An X-ray tube in a pipe crawler puts up to 600 W into a flat aluminium end plate for 5 minutes, then rests for 5. Design what carries this heat into the air. Heights are from the plate's face. The plate has three M6 threads on a 36 mm circle, and a feedthrough 54 mm off centre, straight outward from one of them, 14 mm across its corners and 10 high, whose leads run straight up.

A round shroud of 127 mm bore starts at 24, and a 92 mm fan in it begins at 75, blowing down toward the plate at up to 180 m³/h and 170 Pa. The air leaves sideways below the shroud. Allow an average of about 40 K over the air, which may be damp. 60 a year.

Average heat is 300 W. With an assumed 50 W/m²K from forced air and 40 K of rise, I need 0.15 m² of fins; the design has about 0.19 m², and a test must confirm the rate.

The heat enters in the middle and the air moves lengthwise, which suits a radial 6063 profile, bought extruded and sawn to 62 mm. That leaves 13 mm below the fan. A solid 60 mm core takes the heat up from the plate and holds three 6.6 mm screw holes.

Plain fins would stand nearly 11 mm apart at the rim and let air slip through unused. So each 2.2 mm stem forks into two 1.4 mm tines, which keeps the outer gaps at 3.6 to 5 mm. At 124 mm across, the fins fill the shroud but for 1.5 mm.

One of the 30 places stays empty for the feedthrough and its leads. The seat is faced flat, and the sink is anodised.

CAD program (CadQuery, mm):

```python
"""Heat sink."""

from math import cos, radians, sin
import cadquery as cq

CLEAR = {3: 3.4, 4: 4.5, 5: 5.5, 6: 6.6, 8: 9}
SINK_D, SINK_CORE, SINK_L, SINK_FINS, SINK_PCD = 124, 60, 62, 30, 36
SINK_STEM, SINK_FORK, SINK_TINE = 2.2, (43, 48), 1.4  # each fin forks between two radii


def turned(x, y, angle):
    c, s = cos(radians(angle)), sin(radians(angle))
    return (x * c - y * s, x * s + y * c)


def sink_outline():
    """Corners of the heat sink's profile: forked fins round a solid core; the one on +x is left out for the feedthrough and its leads."""
    (split, spread), tip, pitch = SINK_FORK, SINK_D / 2, 360 / SINK_FINS
    tine = lambda radius, side: turned(radius, side * SINK_TINE / 2, pitch / 4)
    half = [(split + SINK_STEM, 0), tine(spread, -1), tine(tip, -1), tine(tip, 1), tine(spread - SINK_TINE / 2, 1), (split, SINK_STEM / 2), (SINK_CORE / 2, SINK_STEM / 2)]
    fin = [(x, -y) for x, y in half[:0:-1]] + half
    return [turned(x, y, k * pitch) for k in range(1, SINK_FINS) for x, y in fin]


sink = (
    cq.Workplane("XY")
    .polyline(sink_outline())
    .close()
    .polarArray(SINK_PCD / 2, 0, 360, 3)
    .circle(CLEAR[6] / 2)
    .extrude(SINK_L)
)

result = sink
```
